The upper half of a gamepad's case, about 122 x 75 mm, meets the lower half 13 mm below its face and is held by 2 x 8 screws at (±10, 14.6) and (±47, -33), measured in mm from the point of the face midway between the thumb sticks, y toward the shoulders. Two thumb sticks pivot 4.5 below the face at (±26, 0) and must stop at 27.5° of tilt; their caps have a 13.6 radius dome and a 6 mm neck. Six 6.5 x 5 keys stand at (-1.8, 2.2) and (1.7, -5.6), turned 113°, and at (±38.2, -18) and (±30.1, -20.5), turned 17° on the right and mirrored on the left. Under the face each key has a 1 mm thick flange, which reaches 0.9 mm past the key at the end away from its partner. A 3.6 mm switch knob slides 3 mm at (0, -16.2), a 3 mm lamp shows at (0, 9.9), and shoulder buttons turn about (±28.9, 20.1). Thumbs press with a few newtons. Yearly need: 200,000.

Stiffness, a clean surface and screws that cut their own thread suit ABS. The face is mostly 1.6 to 2.2 mm thick and the sides 1.9 to 2.3 mm, enough for a rabbet that takes the other half's lip.

A domed bezel rises round each stick. Its 19.2 mm window has 7.5 mm corners, and its edge meets the cap's neck at 27.5°, so the shell itself is the stop. Key windows leave 0.2 mm all round. A rib between each pair of keys holds up any key that is laid in backwards. The knob's slot is 7.2 mm long for 3.6 + 3 mm of knob and travel, and it lies in a recess.

Pins of 2 mm for the shoulder buttons, a stop behind each button and the four screw bosses all grow from the inside of the face. Everything points along the mould's opening, and the windows close where the two mould halves meet, so no slides are needed.

The model, in FreeCAD:

```python
"""Front shell."""

import FreeCAD as App
import Part
from FreeCAD import Vector
from math import cos, radians, sin, tan

DRAFT = 0.6
LEAN = tan(radians(DRAFT))
UP = Vector(0, 0, 1)
LEAD_IN = 0.5
EAR = [(15, 23.1, 1), (19.8, 24.7, 1), (25, 27, 1)]
FLANK = [EAR[-1], (31.4, 25.6, 1), (38.9, 21.7, 1), (46.7, 15.1, 1), (52.4, 7.5, 1.4), (57.2, -3, 2), (60, -14.4, 2.5), (61, -25.5, 2.8), (60.2, -34.5, 3),
         (56.2, -42.3, 3.3), (50, -46.6, 4), (43, -47.3, 5), (35.5, -44.5, 5.6), (29, -39.5, 5.6), (24, -35.4, 5.4), (18, -33.6, 5)]
WALL, SIDE_WALL, PANEL_H, PANEL_STEP, PANEL_R = 1.6, 2.3, 0.6, 0.4, 0.8
BEVEL_Z, SEAM_Z, RABBET, RABBET_H = -6, -13, 1.3, 1.2
CENTRE_PANEL = [(10.6, 14), (14.2, 0), (14.2, -14), (15.3, -28), (15.3, -40)]
GRIP_PANEL = [(20.6, -40), (20.5, -17), (22.6, -17), (26.4, -26.2), (43.3, -21), (43.4, -4), (43.6, 5), (47, 7.2), (66, 3), (66, -55), (20.6, -55)]
STICK_X = 26
BEZEL_R, BEZEL_GAP, BROW_R, WINDOW_W, WINDOW_R = 16.9, 1.4, 21.5, 19.2, 7.5
DOME_OUT = [(16.1, 0.9), (13.5, 4.1), (8.8, 7.5)]
DOME_IN = [(15.1, -WALL), (13, 2.4), (8.8, 6.6)]
KEYS = {"forward trim": (-1.8, 2.2, 113), "back trim": (1.7, -5.6, 293), "heading": (-38.2, -18, 163), "return": (-30.1, -20.5, 343),
        "left trim": (30.1, -20.5, 197), "right trim": (38.2, -18, 17)}
KEY_L = 6.5
KEY_W = 5
PLAY = 0.2
FLOAT = 0.4  # keys, slider and shoulder buttons stand this far off the shell, so that no tolerance jams them or presses a switch
KEY_SEAT, KEY_FLANGE = -WALL - FLOAT, 1
KEY_RIB = (1.2, 3)
LED_Y = 9.9
LED_D = 3
SLIDE_Y = -16.2
RECESS = (17, 8.8)
RECESS_Z = -0.6
SLOT = (7.2, 4.4)
SHOULDER, SHOULDER_R, SHOULDER_SPAN, SHOULDER_Z = Vector(16, -13.5, 0), 42, (37, 66), (-10.7, -3.2)  # the arc that the shoulder follows
HINGE = SHOULDER + App.Rotation(UP, 69).multVec(Vector(SHOULDER_R - 6, 0, 0))
HINGE_D = 2
PRESS_ANGLE = 42
BACKSTOP_D, BACKSTOP_INSET = 1.6, 1.7  # the switch clicks well before the button meets this stop
BACKSTOP = SHOULDER + App.Rotation(UP, PRESS_ANGLE + 7).multVec(Vector(SHOULDER_R - BACKSTOP_INSET - BACKSTOP_D / 2, 0, 0))
SHELL_SCREWS = [(s * x, y) for s in (-1, 1) for x, y in ((10, 14.6), (47, -33))]
SCREW_D = 2
BOSS_D = 4.4


def polar(r, angle):
    return Vector(r * cos(radians(angle)), r * sin(radians(angle)), 0)


def flipped(shape):
    """The shape's twin on the other side of the gamepad."""
    return shape.mirror(Vector(0, 0, 0), Vector(1, 0, 0))


def outline(points):
    return Part.Face(Part.makePolygon([*points, points[0]]))


def sector(inner, outer, first, last, z):
    """The rim of a piece of a ring about the shoulder's centre."""
    centre = SHOULDER + Vector(0, 0, z)
    angles = (first, (first + last) / 2, last)
    a, b, c = [centre + polar(inner, angle) for angle in angles]
    d, e, f = [centre + polar(outer, angle) for angle in angles]
    curves = [Part.Arc(a, b, c), Part.LineSegment(c, f), Part.Arc(f, e, d), Part.LineSegment(d, a)]
    return Part.Wire([curve.toShape() for curve in curves])


def rounded_rectangle(length, width, r, z):
    """The rim of a rectangle with round corners, centred on the Z axis."""
    x, y = length / 2 - r, width / 2 - r
    corners = [Vector(x, y, z), Vector(-x, y, z), Vector(-x, -y, z), Vector(x, -y, z)]
    edges = []
    for i, corner in enumerate(corners):
        start, middle, end = [polar(r, 90 * i + turn) for turn in (0, 45, 90)]
        edges.append(Part.Arc(corner + start, corner + middle, corner + end).toShape())
        edges.append(Part.LineSegment(corner + end, corners[(i + 1) % 4] + end).toShape())
    return Part.Wire(edges)


def pillar(d, start, end, x, y):
    """A drafted boss or core pin from the height start to the height end, where it is d across."""
    wide = d / 2 + abs(end - start) * LEAN
    radii = (wide, d / 2) if start < end else (d / 2, wide)
    return Part.makeCone(*radii, abs(end - start), Vector(x, y, min(start, end)))


def both_sides(half):
    """An outline's points from those of its right half."""
    return [*half, *((-x, y) for x, y in reversed(half))]


def spline(points, start, end):
    """A cubic spline through the points, with the derivatives start and end at its ends, by chord length."""
    knots = [0.0]
    for a, b in zip(points, points[1:]):
        knots.append(knots[-1] + (b - a).Length)
    poles = [points[0], points[0] + start * (knots[1] / 3), *points[1:-1],
             points[-1] - end * ((knots[-1] - knots[-2]) / 3), points[-1]]
    padded = [knots[0], *knots, knots[-1]]
    # settle the inner poles until the curve passes through every point
    for _ in range(80):
        for i in range(1, len(points) - 1):
            a, b, c, d, e = padded[i - 1:i + 4]
            before = (d - c) ** 2 / ((d - a) * (d - b))
            after = (c - b) ** 2 / ((e - b) * (d - b))
            poles[i + 1] = (points[i] - poles[i] * before - poles[i + 2] * after) * (1 / (1 - before - after))
    curve = Part.BSplineCurve()
    curve.buildFromPolesMultsKnots(poles, [4] + [1] * (len(knots) - 2) + [4], knots, False, 3)
    return curve


def pad_plan(z, inset, share=0):
    """The gamepad's outline, drawn in by inset and by a share of the way to the face's crease."""
    rows = EAR + FLANK[1:]
    spots = [Vector(x, y, z) for x, y, _ in rows]
    runs = [Vector(1, 0, 0), *((c - b).normalize() + (b - a).normalize() for a, b, c in zip(spots, spots[1:], spots[2:])), Vector(-1, 0, 0)]
    moved = [p + Vector(t.y, -t.x, 0).normalize() * (inset + share * row[2]) for p, t, row in zip(spots, runs, rows)]
    # ear and flank are one curve, so that the lofts run smoothly past the ear's tip
    curve = spline(moved[:len(EAR)], Vector(1, 0, 0), Vector(1, 0, 0))
    curve.join(spline(moved[len(EAR) - 1:], Vector(1, 0, 0), Vector(-1, 0, 0)))
    side = curve.toShape()
    top, bottom = [Part.LineSegment(end, Vector(-end.x, end.y, z)).toShape() for end in (moved[0], moved[-1])]
    return Part.Wire([side, bottom, flipped(side), top])


def front_body(inset, top):
    """From the face over the bevel down to the seam."""
    bevel = Part.makeLoft([pad_plan(top, inset + 0.15, 1), pad_plan(top + 0.4 * (BEVEL_Z - top), inset + 0.15, 0.5), pad_plan(BEVEL_Z, inset + 0.15)],
                          True, False, False, 8)
    side = Part.makeLoft([pad_plan(BEVEL_Z, inset + 0.15), pad_plan(SEAM_Z, inset)], True, True)
    return bevel.fuse(side)


def dome(arc, foot):
    """A solid under an arc, about a stick's axis."""
    first, middle, last = [Vector(r, 0, z) for r, z in arc]
    rim = Part.makePolygon([last, Vector(0, 0, last.z), Vector(0, 0, foot), Vector(first.x + 0.02, 0, foot), first])
    profile = Part.Wire([Part.Arc(first, middle, last).toShape(), *rim.Edges])
    return Part.Face(profile).revolve(Vector(0, 0, 0), UP, 360)


def shoulder_notches():
    top = sector(SHOULDER_R - 4, SHOULDER_R + 2, SHOULDER_SPAN[0] - 0.4, SHOULDER_SPAN[1] + 0.4, SHOULDER_Z[1] + PLAY)
    seam = sector(SHOULDER_R - 4.2, SHOULDER_R + 2.2, SHOULDER_SPAN[0] - 0.6, SHOULDER_SPAN[1] + 0.6, SEAM_Z)
    notch = Part.makeLoft([top, seam], True, True)
    return [notch, flipped(notch)]


def panel(points):
    return outline([Vector(x, y, SEAM_Z) for x, y in points]).extrude(Vector(0, 0, PANEL_H - SEAM_Z))


def round_corners(shape, r, chosen):
    """Fillet the upright edges whose centres are chosen."""
    return shape.makeFillet(r, [e for e in shape.Edges if e.BoundBox.ZLength > 1 and chosen(e.CenterOfMass)])


STICKS = [Vector(-STICK_X, 0, 0), Vector(STICK_X, 0, 0)]
HINGES = [(-HINGE.x, HINGE.y), (HINGE.x, HINGE.y)]
KEY_PLACES = list(KEYS.values())


def make_front_shell():
    gaps = [Part.makeCylinder(BEZEL_R + BEZEL_GAP, PANEL_H - SEAM_Z, p + Vector(0, 0, SEAM_Z)) for p in STICKS]
    limits = front_body(0, PANEL_H)
    grip = round_corners(panel(GRIP_PANEL), 2.5, lambda c: -30 < c.y < -18 or (c.y > 4 and c.x < 50))
    grip = round_corners(grip.cut(gaps[1]), PANEL_R, lambda c: 20 < c.x < 24 and -19 < c.y < -16)
    grip = grip.common(limits)
    centre = panel(both_sides(CENTRE_PANEL)).cut(gaps)
    centre = round_corners(centre, PANEL_R, lambda c: c.y > CENTRE_PANEL[0][1] - 0.01)
    centre = centre.common(limits)

    brow_rim = [(BEZEL_R - 1, -0.5), (BROW_R, -0.5), (BROW_R, 0), (BROW_R - 1.8, 0.45), (BEZEL_R - 1, 0.45)]
    brow = outline([STICKS[1] + polar(r, 15) + Vector(0, 0, z) for r, z in brow_rim]).revolve(STICKS[1], UP, 130)

    # face, raised panels and bezels
    shell = front_body(PANEL_STEP, 0)
    shell = shell.fuse([grip, flipped(grip), centre])
    shell = shell.fuse([brow, flipped(brow)])
    bezels = [Part.makeCylinder(BEZEL_R, DOME_OUT[0][1], p) for p in STICKS]
    domes = [dome(DOME_OUT, 0).translated(p) for p in STICKS]
    shell = shell.fuse(bezels).fuse(domes)
    shell = shell.fuse(Part.makeCone(2.7, 2.3, 0.6, Vector(0, LED_Y, PANEL_H)))

    # hollow, with a rabbet for the rear shell's lip
    shell = shell.cut(front_body(SIDE_WALL, -WALL))
    shell = shell.cut(Part.Face(pad_plan(SEAM_Z, RABBET)).extrude(Vector(0, 0, RABBET_H)))
    shell = shell.cut([dome(DOME_IN, -WALL - 1).translated(p) for p in STICKS])
    shell = shell.cut(shoulder_notches())

    # bosses for the screws, and the pins on which the shoulder buttons turn
    shell = shell.fuse([pillar(BOSS_D, -1, SEAM_Z, x, y) for x, y in SHELL_SCREWS])
    shell = shell.cut([pillar(0.8 * SCREW_D - 0.1, SEAM_Z, -2.5, x, y) for x, y in SHELL_SCREWS])
    pin_end = SHOULDER_Z[0] - 1.4
    for x, y in HINGES:
        shell = shell.fuse([pillar(BOSS_D, -1, SHOULDER_Z[1] + PLAY, x, y),
                            pillar(HINGE_D, SHOULDER_Z[1] + PLAY, pin_end, x, y),
                            Part.makeCone(HINGE_D / 2 - 0.4, HINGE_D / 2, 0.6, Vector(x, y, pin_end - 0.6))])

    # a stop behind each shoulder button, and a rib between each pair of keys
    details = [pillar(BACKSTOP_D, -1.3, BEVEL_Z, x, BACKSTOP.y) for x in (-BACKSTOP.x, BACKSTOP.x)]
    rib_h = KEY_FLANGE - KEY_SEAT - 1
    for (x1, y1, angle), (x2, y2, _) in zip(KEY_PLACES[::2], KEY_PLACES[1::2]):
        rib = Part.makeBox(*KEY_RIB, rib_h, Vector(-KEY_RIB[0] / 2, -KEY_RIB[1] / 2, -1 - rib_h))
        details.append(rib.rotated(Vector(0, 0, 0), UP, angle).translated(Vector((x1 + x2) / 2, (y1 + y2) / 2, 0)))

    # the switch's recess
    details.append(Part.makeBox(RECESS[0] + 2, RECESS[1] + 2, 1, Vector(-RECESS[0] / 2 - 1, SLIDE_Y - RECESS[1] / 2 - 1, -2)))
    shell = shell.fuse(details)
    flare = 2 * tan(radians(5))
    recess = Part.makeLoft([rounded_rectangle(*RECESS, 0.6, RECESS_Z),
                            rounded_rectangle(RECESS[0] + 2 * flare, RECESS[1] + 2 * flare, 0.6 + flare, RECESS_Z + 2)], True, True)
    shell = shell.cut(recess.translated(Vector(0, SLIDE_Y, 0)))

    # windows
    foot, height = -WALL - 1, 12
    stick_window = Part.Face(rounded_rectangle(WINDOW_W, WINDOW_W, WINDOW_R, foot)).extrude(Vector(0, 0, height))
    key_window = Part.Face(rounded_rectangle(KEY_L + 2 * PLAY, KEY_W + 2 * PLAY, 0.6, foot)).extrude(Vector(0, 0, height))
    windows = [stick_window.translated(p) for p in STICKS]
    windows += [key_window.rotated(Vector(0, 0, 0), UP, angle).translated(Vector(x, y, 0)) for x, y, angle in KEY_PLACES]
    windows.append(Part.makeBox(*SLOT, height, Vector(-SLOT[0] / 2, SLIDE_Y - SLOT[1] / 2, foot)))
    windows.append(Part.makeCylinder(LED_D / 2 + 0.15, height, Vector(0, LED_Y, foot)))
    shell = shell.cut(windows)
    shell = shell.cut(Part.makeCone(LED_D / 2 + 0.15 + LEAD_IN, LED_D / 2 + 0.15, LEAD_IN, Vector(0, LED_Y, -WALL)))
    return shell.removeSplitter()


result = make_front_shell()
Part.show(result)
```
